Background: the underside of a welded ring is closed between its corners by four separate sheet panels in a row. They need tying together and stiffening across their joints, from below.

Requirements, from the ring's axis and the panels' lower face:
- Panels: 5 mm mild steel, between 605 and 867 mm radius. The four span 37.3° to either side of the middle, with joints at the middle and at 18.6° either side. In each joint the 5 mm edge of an upright rib lies flush between the two panels, welded to both from below.
- Machined pads begin beyond the outer panels. A milling cutter faces them, so keep at least 60 mm away from them.
- Free height below the panels: 10 mm.
- Load: only the panels' own shaking. The ring's main forces run elsewhere.
- It is painted with the ring and used indoors.
- 60 a year.

One strip that crosses all three joints ties the four panels. It is cut as an arc from 5 mm S235, the same sheet as the panels, so it needs no bending. The weld beads of the three joints stand proud of the panels, so they are ground flush where the strip crosses them; then it lies flat for welding.

It is 20 mm wide, centred on 745 mm radius, close to the middle of the panels, where they are softest. It spans 60°, about 780 mm along its centre line. Each end is well past the joint at 18.6° and stops about 95 mm before the pads, so the milling cutter has room.

Lying flat, it takes 5 of the 10 mm of height. A strip on edge would be stiffer, but within that height it gains little and would have to be rolled.

The part in build123d (millimetres):

```python
"""Hoop rib. The origin is on the ring's axis, at the strip's lower face; its upper face, z = 5, lies against the panels' lower face."""

import math
from build123d import *

RING_R = 872
RING_T = 5
RING_GAP = 0.1
LOBE_R, LOBE_HALF, LOBE_BEND = 986, 232, 5
HOOP_R, HOOP_W, HOOP_HALF = 745, 20, 30  # the rib that runs round under the bottom panels


def polar(r, angle):
    return r * math.cos(math.radians(angle)), r * math.sin(math.radians(angle))


def outline(points, plane=Plane.XY):
    """A closed polygon as a sketch."""
    with BuildSketch(plane) as sketch:
        with BuildLine():
            Polyline(*points, close=True)
        make_face()
    return sketch.sketch


def wedge(half, inset=0):
    """The sector of 2 x half degrees about -y, its sides drawn in by inset."""
    tip = -inset / math.sin(math.radians(half))
    x, y = polar(3 * RING_R, half - 90)
    return outline([(0, tip), (-x, y + tip), (x, y + tip)])


def lobe(inset):
    """The outline of a corner of the ring, inset from the outside of its wall; not used for this part."""
    half, y = LOBE_HALF - inset * math.tan(math.radians(30)), inset - LOBE_R
    dx, dy = polar(400, 60)
    with BuildSketch() as sketch:
        add(outline([(-half, y), (half, y), (half + dx, y + dy), (-half - dx, y + dy)]))
        fillet(sketch.vertices().group_by(Axis.Y)[0], LOBE_BEND + RING_T - inset)
    return sketch.sketch


def ring_sector(r0, r1, half, inset=0, lobed=False):
    with BuildSketch() as sketch:
        Circle(r1, mode=Mode.ADD)
        if lobed:
            add(lobe(RING_T + RING_GAP))
        Circle(r0, mode=Mode.SUBTRACT)
        add(wedge(half, inset), mode=Mode.INTERSECT)
    return sketch.sketch


with BuildPart() as rib:
    extrude(ring_sector(HOOP_R - HOOP_W / 2, HOOP_R + HOOP_W / 2, HOOP_HALF), amount=RING_T, dir=(0, 0, 1))

result = rib.part
```
